A milling machine's tool magazine moves inside a guard that keeps people out, and this part closes one long side; the same part must serve left and right. The guard is 1,880 mm long, 1,340 mm wide outside and 1,400 mm high from the floor. At the rear a flat cover has 5.5 mm holes 18 mm inside the outer face, at 100, 700 and 1,300 mm above the floor, and it must come off for service. The lid laps 30 mm down over the top edge from outside and is welded to the side, and a sheet-metal hood is welded to the front end. Cables up to 14 mm thick cross the floor under the side, which is anchored to the floor and stands in a dry area. We need 24 a year.

This is a large, lightly loaded wall, so I make it from 2 mm DC01 sheet, laser-cut and folded. It is powder-coated only after the lid and the hood are welded on, because welding would burn the coat. It weighs about 42 kg.

- Both upright ends have 32 mm flanges. They stiffen the sheet, and give the cover and the hood a face to meet.
- Each end flange has three 6.4 mm holes for M5 clinch nuts, 18 mm from the outside. With holes at both ends, the part can be turned round for the other side.
- The lower edge stands 20 mm off the floor, which lets the 14 mm cables through.
- Two feet, each 200 mm long, reach down to the floor. Each has a 32 mm flange with a 9 mm anchor hole.
- The top has no flange, because the lid's own flange laps over it.

The model, in FreeCAD:

```python
"""Cage side."""

import math
import FreeCAD as App
import Part
from FreeCAD import Vector

DOWN = Vector(0, 0, -1)
BOTH = (-1, 1)
CLEAR = {5: 5.5, 6: 6.6, 8: 9, 10: 11, 12: 13.5, 14: 15.5, 16: 17.5, 20: 22}  # ISO 273 medium holes
SKIN = 2
CLINCH_D = 6.4
CAGE_L = 1880
CAGE_H = 1400
CAGE_GAP = 20
CAGE_FLANGE = 32
CAGE_SCREWS = (100, 700, 1300)


def flange(a, b, t, leg):
    """A flange folded toward +x from the sheet's edge a-b, with an inner bend radius of t."""
    way = (b - a).normalize()
    up = Vector(1, 0, 0)
    out = way.cross(up)
    start = b - way * t

    def at(u, v):
        return start + out * u + up * v

    def bend(r):
        """Quarter circle from the sheet to the leg."""
        s = r * math.sqrt(0.5)
        return Part.Arc(at(0, 2 * t - r), at(s, 2 * t - s), at(r, 2 * t)).toShape()

    section = Part.Wire([
        Part.makeLine(at(-1, 0), at(0, 0)),
        bend(2 * t),
        Part.makeLine(at(2 * t, 2 * t), at(2 * t, leg)),
        Part.makeLine(at(2 * t, leg), at(t, leg)),
        Part.makeLine(at(t, leg), at(t, 2 * t)),
        bend(t),
        Part.makeLine(at(0, t), at(-1, t)),
        Part.makeLine(at(-1, t), at(-1, 0)),
    ])
    return Part.Face(section).extrude(way * -((b - a).Length - 2 * t))


def holes(d, points, out, depth):
    """Holes sunk into a face that looks toward out."""
    return [Part.makeCylinder(d / 2, depth, p, out * -1) for p in points]


def make_cage_side():
    """A pan on two feet that serves both sides; x = 0 on its outside."""
    end, foot = CAGE_L / 2, CAGE_L / 2 - 200
    fold = 2 * SKIN  # the flat sheet stops here, short of each flange's outside
    low = [(y + u, z) for y in (-foot, foot)
           for u, z in ((-100, CAGE_GAP), (-100, fold), (100, fold), (100, CAGE_GAP))]
    outline = [(-end + fold, CAGE_GAP), *low, (end - fold, CAGE_GAP), (end - fold, CAGE_H), (-end + fold, CAGE_H)]
    base = [Vector(0, y, z) for y, z in outline]

    sheet = Part.Face(Part.makePolygon(base + base[:1])).extrude(Vector(SKIN, 0, 0))
    flanges = [flange(base[k], base[(k + 1) % len(base)], SKIN, CAGE_FLANGE) for k in (2, 6, 9, 11)]
    part = sheet.multiFuse(flanges).removeSplitter()

    cuts = []
    for side in BOTH:
        cuts += holes(CLINCH_D, [Vector(CAGE_FLANGE / 2 + 2, side * end, z) for z in CAGE_SCREWS], Vector(0, side, 0), SKIN)
        cuts += holes(CLEAR[8], [Vector(CAGE_FLANGE / 2 + 2, side * foot, 0)], DOWN, SKIN)  # floor anchors
    return part.cut(cuts)


result = make_cage_side()
Part.show(result)
```
